The bracket is the fixed head of a drill stand. It locks on the column and gives the feed lever its fulcrum. Datum: column axis and bracket underside; x is negative toward the drill, y negative toward the lever.

- Column: 25.23 mm. Lock at any height with a 4 mm hex key, against 0.9 kN upward, or 0.3 kN with 10 Nm of torque.
- Fulcrum at x 21.5, z 11: a steel sleeve, 10 mm outside and 6.4 mm inside, for an M6 screw. The lever's inner face runs at y −25.6 and loads the sleeve with 1.2 kN. Working the lever must not loosen the lock.
- Guide rod: 9.4 mm, sliding, locked in the carriage below at x −43. Its head lands at z 31.
- Spring: 20 mm across, at x −26, hooked on a 4 × 28 mm slotted pin at z 15.5; pull up to 139 N.
- Pointer: a 2.9 mm tapping screw on the far side, y 16, at x −26, z 10.
- The carriage's flat top, 32 mm wide, stops against the underside.
- Yearly need: 50,000.

Lock and fulcrum can share one M6 screw if the lever never touches it. The bracket is slit 2 mm wide behind the column, and the screw crosses the slit at the fulcrum. A boss on the near side has a seat 6 mm deep for the sleeve, which takes the lever's side load off the screw. The lock nut sits in a hexagon pocket on the far side, so one key is enough.

It is die cast in A380, 22 mm high and hollow from below. Round the column the wall swells to 38 mm across, about 6 mm thick, to bear the screw's pull.

A boss on top makes the rod's guide 31 mm long and stops its head. Closing the slit draws this guide toward the column, so its 9.5 mm hole is bored at x −43.04.

The hole for the spring's pin goes right through, so the pin can be punched out. An 11 mm hole in the top shows the hook while the pin goes in.

CAD program (CadQuery, mm):

```python
"""Bracket."""

from math import cos, radians, sin, sqrt, tan
import cadquery as cq

REACH = 122  # column to drill axis
WALL, DRAFT, CORE_DRAFT, EDGE_R, ROOT_R = 3, 1.5, 2, 1.2, 1  # die castings
SHELL = 2
M6_AF = 10
BORE = 25.3
CARRIAGE_H = 100
ARM_H = 20
HEAD_W = 32
SIDE = HEAD_W / 2
FOOT_X, SLOPE = -83, 9  # foot and lean of the front face
SLIT = 2
ROD_X, ROD_HOLE, ROD_BOSS_D = -43, 9.5, 14
BRACKET_H = 22
ROD_BOSS_H = 9
SIGHT_X = -24
SIGHT_D = 11
PIVOT_X, PIVOT_Z, PIVOT_HOLE, PIVOT_BOSS_D, PIVOT_BOSS_Y = 21.5, BRACKET_H / 2, 6.6, 21.5, 25.5
PIVOT_NUT_Y, NUT_WELL_D, NUT_WELL_DEPTH = 6.5, 17, 4.5
CLAMP_D, CLAMP_BLEND = 38, 12  # the wall swells round the column to bear the bolt's pull
GUIDE_X = ROD_X - 0.04  # closing the clamp draws the rod's guide toward the column, into line with the rod
SPRING_X = -26
SPRING_D = 20
PAD_W = 10
PAD_Y = 11.2
UPPER_PIN_Z = 15.5
PIN_D = 4
JOURNAL_D = 10
SLEEVE_SEAT = 6
CAST_PILOT_D = 2.5
POINTER_Z = 10
UP = (0, 0, 1)
DOWN = (0, 0, -1)
NEAR = (0, -1, 0)


def front_x(z):
    """The sloping front of carriage and bracket, at z above the carriage's underside."""
    return FOOT_X + (z - ARM_H) * tan(radians(SLOPE))


def round_body(d, length, at, way, draft=0):
    """A boss, core pin or bore that starts d across and runs along way."""
    return cq.Workplane(cq.Plane(at, normal=way)).circle(d / 2).extrude(length, taper=draft)


def hexagon(af):
    """The corners of a hexagon, af across its flats, with a corner at the top."""
    r = af / 2 / cos(radians(30))
    return [(r * sin(radians(a)), r * cos(radians(a))) for a in range(0, 360, 60)]


def nut_pocket(af, x, y, z):
    """A drafted hexagon that opens to the far side from the nut's seat at y."""
    across = af + 0.2
    return (
        cq.Workplane("XZ", origin=(x, y, z))
        .polyline(hexagon(across)).close()
        .workplane(offset=-SIDE)
        .polyline(hexagon(across + 2 * SIDE * tan(radians(DRAFT)))).close()
        .loft()
    )


def tray(depth, front):
    """The pocket that cores out an arm, round the column and the other bosses."""
    corner_r = 2.5
    lean = depth * tan(radians(CORE_DRAFT))

    # the path of the corner radius' centre, inside the walls, pin pads and column
    x0, y0 = front + corner_r, SIDE - WALL - corner_r
    column_r = BORE / 2 + WALL + corner_r
    column_x = -sqrt(column_r**2 - y0**2)
    pad_r = ROOT_R + corner_r
    pad_x, pad_y = PAD_W / 2 - ROOT_R, PAD_Y + ROOT_R
    end_x = pad_x + sqrt(pad_r**2 - (pad_y - y0) ** 2)
    mid_x, mid_y = pad_x + pad_r / 2, pad_y - pad_r * cos(radians(30))
    top_y = pad_y - pad_r
    path = (
        cq.Workplane("XY")
        .moveTo(x0, -y0)
        .lineTo(SPRING_X - end_x, -y0)
        .threePointArc((SPRING_X - mid_x, -mid_y), (SPRING_X - pad_x, -top_y))
        .lineTo(SPRING_X + pad_x, -top_y)
        .threePointArc((SPRING_X + mid_x, -mid_y), (SPRING_X + end_x, -y0))
        .lineTo(column_x, -y0)
        .threePointArc((-column_r, 0), (column_x, y0))
        .lineTo(SPRING_X + end_x, y0)
        .threePointArc((SPRING_X + mid_x, mid_y), (SPRING_X + pad_x, top_y))
        .lineTo(SPRING_X - pad_x, top_y)
        .threePointArc((SPRING_X - mid_x, mid_y), (SPRING_X - end_x, y0))
        .lineTo(x0, y0)
        .close()
        .val()
    )
    mouth = path.offset2D(corner_r)[0]
    root = path.offset2D(corner_r - lean)[0].moved(cq.Location((0, 0, depth)))

    rod_r = ROD_BOSS_D / 2 - 0.5
    rod_boss = cq.Solid.makeCone(rod_r, rod_r + lean, depth, cq.Vector(ROD_X, 0, 0), cq.Vector(*UP))
    return (
        cq.Workplane(obj=cq.Solid.makeLoft([mouth, root], True))
        .cut(cq.Workplane(obj=rod_boss))
        .faces(">Z").edges().fillet(ROOT_R)
    )


def bracket_hollows():
    """The pockets in the bracket's underside, ahead of the column and behind it."""
    rear = (
        cq.Workplane("XY")
        .center(PIVOT_X + 0.5, SLIT / 4 - 13 / 2)
        .rect(13, 13)
        .extrude(BRACKET_H - WALL - 1, taper=CORE_DRAFT)
        .edges("not <Z").fillet(3.5)
    )
    spring = (
        round_body(SPRING_D + 1.4, BRACKET_H - WALL, (SPRING_X, 0, 0), UP, DRAFT)
        .faces(">Z").edges().fillet(0.5)
    )
    return [tray(BRACKET_H - WALL, front_x(CARRIAGE_H + BRACKET_H) + SHELL), rear, spring]


def nut_well():
    """In the bracket's far side."""
    well = (
        round_body(NUT_WELL_D, NUT_WELL_DEPTH + 1, (PIVOT_X, SIDE + 1, PIVOT_Z), NEAR, 3)
        .faces("<Y").edges().fillet(ROOT_R)
    )
    return well.union(nut_pocket(M6_AF, PIVOT_X, PIVOT_NUT_Y, PIVOT_Z))


def sleeve_seat():
    """In the pivot boss; it takes the lever's side load off the clamp bolt."""
    r = (JOURNAL_D + 0.15) / 2
    return cq.Workplane(obj=cq.Solid.makeCone(
        r, r + SLEEVE_SEAT * tan(radians(CORE_DRAFT)), SLEEVE_SEAT,
        cq.Vector(PIVOT_X, SLEEVE_SEAT - PIVOT_BOSS_Y, PIVOT_Z), cq.Vector(*NEAR)))


def bracket_casting():
    side_view = (
        cq.Workplane("XZ")
        .moveTo(front_x(CARRIAGE_H), 0)
        .lineTo(PIVOT_X, 0)
        .threePointArc((PIVOT_X + PIVOT_Z, PIVOT_Z), (PIVOT_X, BRACKET_H))
        .lineTo(front_x(CARRIAGE_H + BRACKET_H), BRACKET_H)
        .close()
        .extrude(CLAMP_D, both=True)
    )
    bracket = (
        cq.Workplane("XY")
        .rect(2 * REACH, HEAD_W)
        .extrude(BRACKET_H)
        .union(cq.Workplane("XY").circle(CLAMP_D / 2).extrude(BRACKET_H))
        .edges("|Z").filter(lambda e: abs(e.Center().x) < SIDE).fillet(CLAMP_BLEND)
        .intersect(side_view)
        # all but the upright edges and the seams of the rounded rear end
        .edges("not |Z").filter(lambda e: abs(e.Center().y) > 1 or e.Center().x < 0).fillet(EDGE_R)
        .union(round_body(ROD_BOSS_D, ROD_BOSS_H, (ROD_X, 0, BRACKET_H), UP, 3))
        .edges(cq.selectors.BoxSelector((ROD_X - 1, -1, BRACKET_H - 1), (ROD_X + 1, 1, BRACKET_H + ROD_BOSS_H + 1)))
        .fillet(ROOT_R)
        .union(round_body(PIVOT_BOSS_D, PIVOT_BOSS_Y - SIDE + 1, (PIVOT_X, 1 - SIDE, PIVOT_Z), NEAR, DRAFT))
    )
    for hollow in [*bracket_hollows(), nut_well(), sleeve_seat()]:
        bracket = bracket.cut(hollow)
    return bracket.cut(round_body(SIGHT_D, WALL, (SIGHT_X, 0, BRACKET_H), DOWN, 3))  # shows the spring's hook as its pin goes in


bracket = (
    bracket_casting()
    .cut(round_body(BORE, BRACKET_H, (0, 0, 0), UP))
    .cut(round_body(ROD_HOLE, BRACKET_H + ROD_BOSS_H, (GUIDE_X, 0, 0), UP))
    .cut(cq.Workplane("XY", origin=(PIVOT_X, 0, 0)).box(2 * PIVOT_X, SLIT, BRACKET_H, centered=(True, True, False)))
    .cut(round_body(PIVOT_HOLE, 2 * HEAD_W, (PIVOT_X, SIDE, PIVOT_Z), NEAR))
    .cut(round_body(CAST_PILOT_D, SIDE, (SPRING_X, SIDE, POINTER_Z), NEAR))
    .cut(round_body(PIN_D, HEAD_W, (SPRING_X, SIDE, UPPER_PIN_Z), NEAR))  # right through, to punch the spring's pin out
)

result = bracket
```
